- Holds and adjusts one end of a belt idler's axle, on the flat inner side of a track rail. Positions along the rail are from the axle's middle setting.
- The axle is 12 mm thick, moves 6 mm either way along the rail and stands 8.3 mm out of its face. It has an M4 cross thread 4.3 mm from that face.
- An M4 x 30 cap screw with a 7 mm head draws the axle away from the drive. It must be reached from the rail's end.
- An M6 bolt comes through the rail from the far side, 41 mm toward the drive, and stands 6.5 mm out.
- The rail ends 30 mm beyond the axle, in a half round.
- Belt pull: about 500 N on this end.
- Outdoors. 2,000 a year.

The block works as a short strut between the tension screw's head and the M6 bolt. At the axle's pocket 116 mm² of metal remain, so 500 N gives about 4 MPa and aluminium is ample.

It is milled from flat bar, 76 x 22 x 10 mm with round ends, and stops 6 mm short of the rail's end. The pocket is 12.2 mm wide and 24.2 long, which gives the axle its full travel. At 8.5 mm deep it clears the axle's end by 0.2 mm and leaves a closed outer face, which keeps grit out from that side. Some can still come from the idler, through the rail's slot for the axle.

The tension screw enters from the end through a 4.5 mm hole, in line with the axle's thread. A flat seat, 7.5 mm wide, gives its head a square bearing on the rounded end. The M6 thread is cut in the block itself, so no loose nut is needed on this side.

The part in build123d (millimetres):

```python
"""Inner tension block.

y runs along the rail from the drive shaft's axis, so the axle's middle setting is at y = 760 and the drive lies toward -y.
z = 0 is the face on the rail, and z points away from the rail.
"""

import math
from build123d import *

CLEAR = {2.5: 2.9, 3: 3.4, 4: 4.5, 5: 5.5, 6: 6.6, 8: 9, 10: 11, 12: 13}  # clearance holes
PITCH = {2.5: 0.45, 3: 0.5, 4: 0.7, 5: 0.8, 6: 1, 8: 1.25, 10: 1.5, 12: 1.75}
LEAD = 0.5  # chamfer round the outer face
IDLER_U = 760
TAKE_UP = 6
IDLER_AXLE = 12
BLOCK_W, BLOCK_T, BLOCK_U0, BLOCK_U1, BLOCK_BOLT, BLOCK_POCKET, TENSION_X, TENSION_SEAT = 22, 10, 708, 784, 719, 8.5, 4.3, 782
Y = Vector(0, 1, 0)
Z = Vector(0, 0, 1)


def outline(corners, plane=Plane.XY):
    """A face from corners (x, y) or (x, y, radius)."""
    points, ends = [Vector(c[0], c[1]) for c in corners], []
    for k, corner in enumerate(corners):
        p, radius = points[k], corner[2] if len(corner) > 2 else 0
        a, b = (points[k - 1] - p).normalized(), (points[(k + 1) % len(points)] - p).normalized()
        half = math.radians(a.get_angle(b)) / 2
        back = radius / math.tan(half)
        ends.append((p + a * back, p + (a + b).normalized() * (radius / math.sin(half) - radius) if radius else None, p + b * back))
    edges = []
    for k, (start, middle, end) in enumerate(ends):
        if (start - ends[k - 1][2]).length > 1e-6:
            edges.append(Edge.make_line(ends[k - 1][2], start))
        if middle:
            edges.append(Edge.make_three_point_arc(start, middle, end))
    face = Face(Wire(edges))
    return plane * (face if face.normal_at().Z > 0 else -face)


def hole(at, along, d, depth, thread=0, **more):
    """A hole from at, along a direction. thread: its tapped depth; more: sink (countersink), flat, ream, pitch."""
    return dict(at=tuple(Vector(at)), along=tuple(Vector(along)), d=d, depth=depth, thread=thread, **more)


def drill(holes):
    """Cuts holes as the drill, tap and countersink leave them."""
    for h in holes:
        r, plane = h["d"] / 2, Plane(h["at"], z_dir=h["along"])
        core = r - h.get("pitch", PITCH.get(h["d"], 0)) / 2 if h["thread"] else r
        profile = [(0, 0), (h["sink"] / 2, 0), (r, h["sink"] / 2 - r)] if "sink" in h else [(0, 0), (r, 0)]
        if 0 < h["thread"] < h["depth"]:
            profile += [(r, h["thread"]), (core, h["thread"]), (core, h["depth"])]
        else:
            profile += [(r, h["depth"])]
        profile += [(0, h["depth"] + (0 if h.get("flat") else core * 0.6))]
        revolve(plane * outline(profile, Plane.XZ), Axis(h["at"], h["along"]), mode=Mode.SUBTRACT)


BLOCK_SINK = 6.5
TENSION_HOLES = [hole((0, BLOCK_U1, TENSION_X), -Y, 7.5, BLOCK_U1 - TENSION_SEAT, flat=True), hole((0, BLOCK_U1, TENSION_X), -Y, CLEAR[4], 16)]


def block_holes(outer):
    at = (0, BLOCK_BOLT, BLOCK_T)
    return [hole(at, -Z, CLEAR[6], BLOCK_T + 1), hole(at, -Z, 11, BLOCK_SINK, flat=True)] if outer else [hole(at, -Z, 6, BLOCK_T + 3, thread=BLOCK_T + 3)]


outer = False

with BuildPart() as block:
    with BuildSketch():
        with Locations((0, (BLOCK_U0 + BLOCK_U1) / 2)):
            SlotOverall(BLOCK_U1 - BLOCK_U0, BLOCK_W, rotation=90)
    extrude(amount=BLOCK_T)
    chamfer(block.faces().sort_by(Axis.Z)[-1].edges(), LEAD)
    with BuildSketch():
        with Locations((0, IDLER_U)):
            SlotCenterToCenter(2 * TAKE_UP, IDLER_AXLE + 0.2, rotation=90)
    extrude(amount=BLOCK_POCKET, mode=Mode.SUBTRACT)
    drill(block_holes(outer) + TENSION_HOLES)

result = block.part
```
